A recovery hoop spans a tracked mower's engine, and a sloping member joins each upright to the level top beam. Both neighbours are rectangular tubes, 40 mm fore and aft by 25 mm in the hoop's plane. With the upper end of the upright's centre line as datum, the beam's centre line begins 74 mm inboard and 74 mm higher. When a stuck machine is winched, the beam pulls the upper end forwards with 3 kN and adds a moment of 90 N m that tips it forwards. 400 are made a year; the hoop stands outdoors and gets knocked by branches.

The slope is 45 degrees and the centre line 105 mm long. I cut it from the same 40 x 25 outside section as its neighbours, so the walls meet all round and the weld has no steps. Both ends are mitred at 22.5 degrees, half of each corner's turn; the outer wall is then 115 mm long and the inner 94.

Sawing and welding beats bending one long tube here: a rectangular section flattens in a tight bend and needs its own tooling.

The forward pull bends the lower joint with 3,000 x 0.105 = 315 N m, and about 64 N m of the beam's moment adds to that. A 3 mm wall gives 3.1 cm³ in the 40 mm direction, so the stress is about 120 MPa. S355 leaves a factor of nearly three for the welded corner and for jerks on the winch rope. It is powder coated after welding.

The part in CadQuery (millimetres):

```python
"""Hoop rafter, drawn upright: its centre line runs up z from the upright's upper end at the origin, and its longer, outer wall is on +x."""

import math
import cadquery as cq

SEAT_Z = 390
HOOP_TUBE = (40, 25, 3)
HOOP_FOOT_T = 10
HOOP = [(234, SEAT_Z + HOOP_FOOT_T), (234, 546), (160, 620)]  # centre line

HOOP_MITRE = math.degrees(math.atan2(HOOP[1][0] - HOOP[2][0], HOOP[2][1] - HOOP[1][1])) / 2
length = math.dist(*HOOP[1:])
first_mitre = HOOP_MITRE

deep, wide, wall = HOOP_TUBE
low, high = (wide * math.tan(math.radians(m)) for m in (first_mitre, HOOP_MITRE))

bore = (
    cq.Workplane("XY", origin=(0, 0, -wide))
    .rect(wide - 2 * wall, deep - 2 * wall)
    .extrude(length + 2 * wide)
    .edges("|Z")
    .fillet(wall)
)
mitres = (
    cq.Workplane("XZ")
    .polyline([(-wide, low), (wide, -low), (wide, length + high), (-wide, length - high)])
    .close()
    .extrude(deep, both=True)
)
result = (
    cq.Workplane("XY", origin=(0, 0, -wide))
    .rect(wide, deep)
    .extrude(length + 2 * wide)
    .edges("|Z")
    .fillet(2 * wall)
    .cut(bore)
    .intersect(mitres)
)
```
